A toy robot's hand turns on a headed peg at the wrist and must stay at whatever angle a child leaves it, which takes a small brake inside the forearm. The brake sits in a round pocket, 3.5 mm across, on the peg's axis and bears on the flat end of the peg's head, 6.4 mm across; with the peg pulled home, the pocket's floor is 1.2 mm from that end, and mouldings and sheet together may shift this by 0.25 mm. Each robot has two wrists, so 100,000 are needed a year.

A rubber disc does the work of a spring and a brake lining in one piece. It is punched from 1.5 mm nitrile sheet of 70 Shore A by a steel-rule die, one cut and no finishing.

The thickness follows from the gap: 1.5 − 1.2 = 0.3 mm of squeeze, or 20%. That is more than the 0.25 mm of scatter, so even the loosest wrist keeps some friction.

The diameter follows from the pocket. Rubber changes shape but hardly changes volume, so it needs room to bulge. A 3 mm disc holds 10.6 mm³, and the pocket offers 9.6 × 1.2 = 11.5 mm³. A disc that filled the 3.5 mm pocket would hold 14.4 mm³ and could bulge only into the slit over the peg's head, so it would press much harder.

Both faces are flat and alike, so it can go in either way up.

The model, in CadQuery:

```python
"""Friction pad."""

import cadquery as cq

PAD = (3, 1.5)

result = cq.Workplane("XY").circle(PAD[0] / 2).extrude(PAD[1])
```
